An auxiliary switch reports whether a breaker is open, and must stop saying so before any contact touches. This part sits on the 16 mm pole shaft, driven by a 5 x 5 key, 10 mm long, and slides over a plain journal on its way. Retaining compound then holds it in its place along the shaft, in line with the switch's roller. Angles run anticlockwise, seen with the cabinet's rear to the right, and the key is at 180°. The switch's roller is 4 mm wide and stands at 135°; with the breaker open it just touches at 24 mm from the axis. Its stroke is 6 mm and may not be used up. Closing turns the shaft 46° anticlockwise, and the first contacts touch at 31°. Only the switch's own plunger spring loads it. We build 300 breakers a year.

The roller should be almost fully pressed well before 31°, and then stay there. So the rim runs at 24 mm radius, starts to rise after 4° of turn and reaches 29.5 mm at 22°. That presses 5.5 mm of the 6 mm stroke, with 9° in hand before contact. A dwell at 29.5 mm carries on 8° past the end of the 46° swing, so the roller never nears its end.

Only that sector is needed. The rest is cut back to a hub of 15 mm radius, which leaves at least 4.4 mm of metal over the keyway.

It is 6 mm C45 plate, laser cut: wider than the roller by 1 mm a side. The bore is reamed to 16.03 mm, so it slides along the shaft, and the 5 mm keyway is broached at 180° to fix the timing.

The model, in CadQuery:

```python
"""Switch cam. Presses the auxiliary switch home before the contacts touch, and then dwells: the switch says open only with the poles wide open."""

import math
import cadquery as cq


def polar(radius, angle, about=(0, 0)):
    return about[0] + radius * math.cos(math.radians(angle)), about[1] + radius * math.sin(math.radians(angle))


def heading(a, b):
    return math.degrees(math.atan2(b[1] - a[1], b[0] - a[0]))


def turned(point, angle, to=(0, 0)):
    """A lever's point, once the lever is turned by angle and its pivot is put at `to`."""
    return polar(math.hypot(*point), heading((0, 0), point) + angle, to)


def elbow(a, to_a, b, to_b, hand):
    """Where links of these lengths from a and b meet; hand 1 is left of the line from a to b."""
    span = math.dist(a, b)
    return polar(to_a, heading(a, b) + hand * math.degrees(math.acos((to_a**2 + span**2 - to_b**2) / (2 * to_a * span))), a)


CARRIER_PIVOT = (242, 120)
CARRIER_OPEN = 12
CARRIER_LUG = (-34, 105)
SLIP_BORE = 16.03
KEY_W = 5
KEYWAY_TOP = 10.3
POLE_SHAFT = (138, 262)
POLE_ARM = 32
POLE_LINK = 48
LUG_OPEN = turned(CARRIER_LUG, CARRIER_OPEN, CARRIER_PIVOT)
ARM_OPEN, ARM_SHUT = [elbow(POLE_SHAFT, POLE_ARM, lug, POLE_LINK, -1) for lug in (LUG_OPEN, turned(CARRIER_LUG, 0, CARRIER_PIVOT))]
POLE_SWING = heading(POLE_SHAFT, ARM_SHUT) - heading(POLE_SHAFT, ARM_OPEN)
AUXILIARY_WAY = 135
SWITCH_CAM_R = (24, 29.5)
SWITCH_CAM_RISE = (4, 22)

(low, high), (foot, crest) = SWITCH_CAM_R, [AUXILIARY_WAY - swing for swing in SWITCH_CAM_RISE]
first, last = AUXILIARY_WAY + 18, AUXILIARY_WAY - POLE_SWING - 8

lobe = (
    cq.Workplane("XY")
    .moveTo(*polar(low, first))
    .lineTo(*polar(14, first + 50))
    .lineTo(*polar(14, last - 55))
    .lineTo(*polar(high, last))
    .threePointArc(polar(high, (last + crest) / 2), polar(high, crest))
    .lineTo(*polar(low, foot))
    .threePointArc(polar(low, (foot + first) / 2), polar(low, first))
    .close()
    .extrude(6)
)
hub = cq.Workplane("XY").circle(15).extrude(6)

# A hub's bore, with a keyway for DIN 6885 5 x 5
bore = cq.Workplane("XY").circle(SLIP_BORE / 2).extrude(6)
keyway = cq.Workplane("XY").center(-KEYWAY_TOP / 2, 0).rect(KEYWAY_TOP, KEY_W).extrude(6)

result = lobe.union(hub).cut(bore).cut(keyway)
```
